A rocking lever enters the vacuum chamber of a wafer bonder inside a small metal bellows. One ring is missing: the one that closes the gap between the bellows' upper end and the lever.

- Lever: 304L rod, 6 mm thick. It ends in a ball of the same diameter, over which the ring is put on.
- Bellows: edge-welded 316L, 18 mm outside and 10 mm inside, with a weld ring at its end. Its diaphragms are thin and must not be overheated when the lever is joined.
- Vacuum lies outside the bellows and above the ring, air at atmospheric pressure inside. Both joints must be leak-tight for 1 × 10⁻⁴ mbar.
- No narrow gap may open toward the vacuum.
- The ring tilts with the lever by 4° to one side.
- 75 a year are needed.

Tightness matters here, not strength: air pushes on the ring with at most 0.1 MPa × 254 mm² = 25 N. Both joints are welds, so I chose 304L, which suits the lever and the 316L bellows.

The lower part is a flange, 18 mm across and 1.5 mm thick. It meets the bellows' weld ring edge to edge, where the weld is easy to reach.

From it rises a neck, 9 mm outside, with a wall of about 1.5 mm. Its upper edge is welded to the lever. So thin a wall melts with little heat, and the weld lies 4 mm above the bellows. It is also on the vacuum side, so the narrow fit below it opens to the air and traps no gas in the chamber.

The bore is 6.05 mm, just enough to pass the ball and slide down the rod, and close enough to weld without filling a gap.

The ring is round throughout. I turn it from bar, part it off, and clean it for vacuum together with the lever.

The part in build123d (millimetres):

```python
"""Lever collar."""

from build123d import *

MIDDLE = [(0, 0)]
LEVER_D = 6
PULLER_BELLOWS_D = 18


def turned(points, at=MIDDLE, mode=Mode.ADD):
    """A section of (diameter, z) points, revolved about z."""
    with BuildSketch(Plane.XZ) as section:
        Polygon(*[(d / 2, z) for d, z in points], align=None)
    solid = revolve(section.sketch, Axis.Z, mode=Mode.PRIVATE)
    with Locations(*at):
        add(solid, mode=mode)


# Closes the bellows; its thin neck is welded to the lever
with BuildPart() as collar:
    turned([(LEVER_D + 0.05, 0), (PULLER_BELLOWS_D, 0), (PULLER_BELLOWS_D, 1.5), (LEVER_D + 3, 1.5), (LEVER_D + 3, 4), (LEVER_D + 0.05, 4)])

result = collar.part
```
